- Screwed lid that closes a small air cylinder from below and stops its piston.
- All heights are from the cylinder's mouth, upward into the cylinder.
- Cylinder: aluminium, 56 mm outside, with an M45 x 1.5 thread 11 mm long. A copper washer 45 x 52 x 2 lies on the mouth.
- Piston: its flat nose, 14 mm across, must come to rest at 10 mm.
- Air enters through a 6 mm hole in the side, centred at 13.5 mm; it must stay open.
- Intake air streams past the cylinder, so nothing may stand out beyond its 56 mm. The lid must also end within 15 mm below the mouth.
- It is fitted before the valve is mounted, and taken out for service.
- Pressure up to 17.6 bar, oil mist, 85 °C.
- 200 are needed each year.

The lid's inner end is the piston's stop, and that sets its length. From the washer it reaches 12 mm up and ends 10 mm inside the cylinder, just under the air hole, which begins at 10.5 mm.

About 8 mm of full thread engages. Pressure over the washer's outside pushes with 1.76 x π/4 x 52² = 3.7 kN. Counting half that length as metal, the thread shears at 3,740 / (π x 43 x 4) = 7 MPa.

The head is 54 mm across. It covers the washer and stays within the cylinder's outline, so it takes nothing from the air passage. It is only 6 mm thick, and two 5 mm holes, 24 mm apart, take a pin spanner.

All of this is round, so it is turned from bar. Brass cuts easily and comes loose again from an aluminium thread, where aluminium on aluminium tends to seize. A relief under the head lets the lid screw down fully onto its washer.

The part in OpenSCAD (millimetres):

```openscad
// Intake lid. z = 0 is the head's upper face, on which the washer lies: 2 mm below the cylinder's mouth.

$fn = 96;

THREAD_RELIEF = [3, 2.3];  // width, reduction in diameter
INTAKE_LID_BORE = 45;
INTAKE_LID_OUTSIDE = 54;
INTAKE_LID_WIDTH = 12;
LID_HEAD = 6;
LEAD = 1;  // chamfer at both ends

// for a pin spanner
LID_PIN_HOLE_D = 5;
LID_PIN_HOLE_DEPTH = LID_HEAD - 1;
LID_PIN_HOLE_SPACING = 24;

eps = 0.01;

// The head, the thread relief and the shaft, chamfered at both ends.
module lid() {
    head = INTAKE_LID_OUTSIDE / 2;
    relief = (INTAKE_LID_BORE - THREAD_RELIEF[1]) / 2;
    shaft = INTAKE_LID_BORE / 2;

    rotate_extrude()
        polygon([
            [0, -LID_HEAD],
            [head - LEAD, -LID_HEAD],
            [head, -LID_HEAD + LEAD],
            [head, 0],
            [relief, 0],
            [relief, THREAD_RELIEF[0]],
            [shaft, THREAD_RELIEF[0]],
            [shaft, INTAKE_LID_WIDTH - LEAD],
            [shaft - LEAD, INTAKE_LID_WIDTH],
            [0, INTAKE_LID_WIDTH]
        ]);
}

// A hole that goes up from z = 0, to a drill's point.
module drilled(d, depth) {
    rotate_extrude()
        polygon([
            [0, -eps],
            [d / 2, -eps],
            [d / 2, depth],
            [0, depth + 0.3 * d]
        ]);
}

difference() {
    lid();
    for (x = [-1, 1] * LID_PIN_HOLE_SPACING / 2)
        translate([x, 0, -LID_HEAD])
            drilled(LID_PIN_HOLE_D, LID_PIN_HOLE_DEPTH);
}
```
